This wheel takes the motor's drive in a small servo and passes it to a pinion on the same axis. Heights are from the bush flange that it runs on, which is 4.4 mm across.

- Driver: 8 teeth, module 0.3, 20 degrees, shift +0.55, 8.4 mm away, from -0.7 to 1.1 mm.
- Ratio 6 to 1; 0.08 N m at stall; 3,100 rpm.
- The pinion enters from above with ten stub teeth: module 0.3, shift +0.7, 3.3 mm outside, ground to h5, 2.67 mm root, 0.95 mm long.
- A fixed boss 6.9 mm across stands 11 mm from the axis.
- A fixed tower on the driver's side is cut back to 7.5 mm from the axis.
- Another gear turns 1.5 mm up.
- Greased; 3,000 a year.

With 48 teeth and a shift of -0.55 the wheel meets its driver at exactly 8.4 mm. The outside comes to 14.7 mm and clears the fixed boss by 0.2 mm and the tower by 0.15 mm.

The tooth force is only 0.08 N m / 7.2 mm, about 11 N, so strength does not set the thickness. One millimetre takes the 0.95 mm stub, keeps its end off the bush and leaves 0.5 mm under the next gear. Wear at 3,100 rpm matters more. I use 420 stainless, turned, hobbed and broached, then hardened to 52 HRC.

The hole is broached to the form of the stub teeth, 0.01 mm tight over their tips. The teeth carry the torque, but the press alone can't be relied on to keep the wheel on: broached to H7, the hole measures 3.290 to 3.302 mm over the tips and the stub 3.295 to 3.300 mm, so the fit runs from 0.010 mm tight to 0.007 mm loose. The stub teeth are therefore pressed in with retaining compound. Both pieces are degreased first, and the hole gets an activator, as the compound cures slowly on stainless steel. A thin film goes on the stub teeth, next to the shoulder, and none in the hole: the surplus is then wiped back to the shoulder and stays out of the pinion's bore. Grease follows once the compound has cured. The hole stays about 0.1 mm clear of the stub's roots all round. Its lead-in is just 0.1 mm, since a deeper one would use up the short grip.

The model, in CadQuery:

```python
"""First wheel."""

from math import acos, cos, degrees, pi, radians, sin, tan
import cadquery as cq


class Teeth:
    def __init__(self, module, count, shift, d, width):
        self.module, self.count, self.shift = module, count, shift
        self.d, self.width = d, width


class Stub:
    def __init__(self, d, length, press, lead_in):
        self.d, self.length, self.press, self.lead_in = d, length, press, lead_in


PRESSURE_ANGLE, BACKLASH = 20, 0.01  # off each gear: 0.02 of flank play in a mesh
WHEEL_1 = Teeth(0.3, 48, -0.55, 14.7, 1)
PINION_1 = Teeth(0.3, 10, 0.7, 3.9, 2.25)
TOOTH_EDGE = 0.15
STUB_1 = Stub(3.3, 0.95, 0.01, 0.1)  # fitted with retaining compound: h5 in H7 can be 0.007 loose
STUB_ROOT_PLAY = 0.1


def root_diameter(teeth):
    return teeth.module * (teeth.count - 2.5 + 2 * teeth.shift)


def half_tooth(teeth, radius):
    """Half the angle that an involute tooth spans at a radius, in degrees."""
    angle, pitch_r = radians(PRESSURE_ANGLE), teeth.module * teeth.count / 2
    thickness = teeth.module * (pi / 2 + 2 * teeth.shift * tan(angle)) - BACKLASH
    here = acos(min(pitch_r * cos(angle) / radius, 1))
    return degrees(thickness / (2 * pitch_r) + (tan(angle) - angle) - (tan(here) - here))


def polar(radius, angle):
    return radius * cos(radians(angle)), radius * sin(radians(angle))


def tooth_gaps(teeth):
    """The gaps between involute teeth; the first tooth is on +X."""
    root, tip, pitch = root_diameter(teeth) / 2, teeth.d / 2, 360 / teeth.count
    foot = teeth.module * teeth.count / 2 * cos(radians(PRESSURE_ANGLE))
    flank = [(r, pitch / 2 - half_tooth(teeth, r)) for r in (foot, (foot + tip) / 2, tip + 0.01)]
    foot_angle = flank[0][1]
    right = [polar(r, -half) for r, half in flank]
    left = [polar(r, half) for r, half in flank]
    gap = (
        cq.Workplane("XY")
        .moveTo(*polar(root, -foot_angle))
        .lineTo(*right[0])
        .threePointArc(right[1], right[2])
        .threePointArc((tip + 0.01, 0), left[2])
        .threePointArc(left[1], left[0])
        .lineTo(*polar(root, foot_angle))
        .threePointArc((root, 0), polar(root, -foot_angle))
        .close()
        .extrude(teeth.width)
        .val()
    )
    return (
        cq.Workplane("XY")
        .polarArray(0, pitch / 2, 360, teeth.count)
        .eachpoint(lambda loc: gap.moved(loc))
    )


def socket_bore(teeth):
    return round(root_diameter(teeth) + 2 * STUB_ROOT_PLAY, 1)


def stub_socket(teeth, stub):
    """Corners of the broached hole that takes a pinion's stub teeth."""
    inside, outside = socket_bore(teeth), stub.d - stub.press
    flank = [(d / 2, half_tooth(teeth, d / 2)) for d in (inside, (inside + outside) / 2, outside)]
    tooth = [(r, -half) for r, half in flank] + [(outside / 2, 0)] + [(r, half) for r, half in reversed(flank)]
    return [polar(r, k * 360 / teeth.count + half) for k in range(teeth.count) for r, half in tooth]


def lead_in(d, size):
    """The countersink of a bore whose mouth is at z = 0 and which runs down from there."""
    mouth, tip = d / 2 + size, d / 4
    return cq.Workplane(obj=cq.Solid.makeCone(tip, mouth, mouth - tip, pnt=cq.Vector(0, 0, tip - mouth)))


def rim_corners(teeth, z):
    """The toothed rim of a half section, from below, with both edges broken."""
    r, top = teeth.d / 2, z + teeth.width
    return [(r - TOOTH_EDGE, z), (r, z + TOOTH_EDGE), (r, top - TOOTH_EDGE), (r - TOOTH_EDGE, top)]


WHEEL_1_SECTION = [(0, 0), *rim_corners(WHEEL_1, 0), (0, WHEEL_1.width)]

wheel = (
    cq.Workplane("XZ")
    .polyline(WHEEL_1_SECTION)
    .close()
    .revolve(360, (0, 0, 0), (0, 1, 0))
    .cut(tooth_gaps(WHEEL_1))
)
socket = cq.Workplane("XY").polyline(stub_socket(PINION_1, STUB_1)).close().extrude(WHEEL_1.width)
wheel = wheel.cut(socket)
wheel = wheel.cut(lead_in(socket_bore(PINION_1), STUB_1.lead_in).translate((0, 0, WHEEL_1.width)))

result = wheel
```
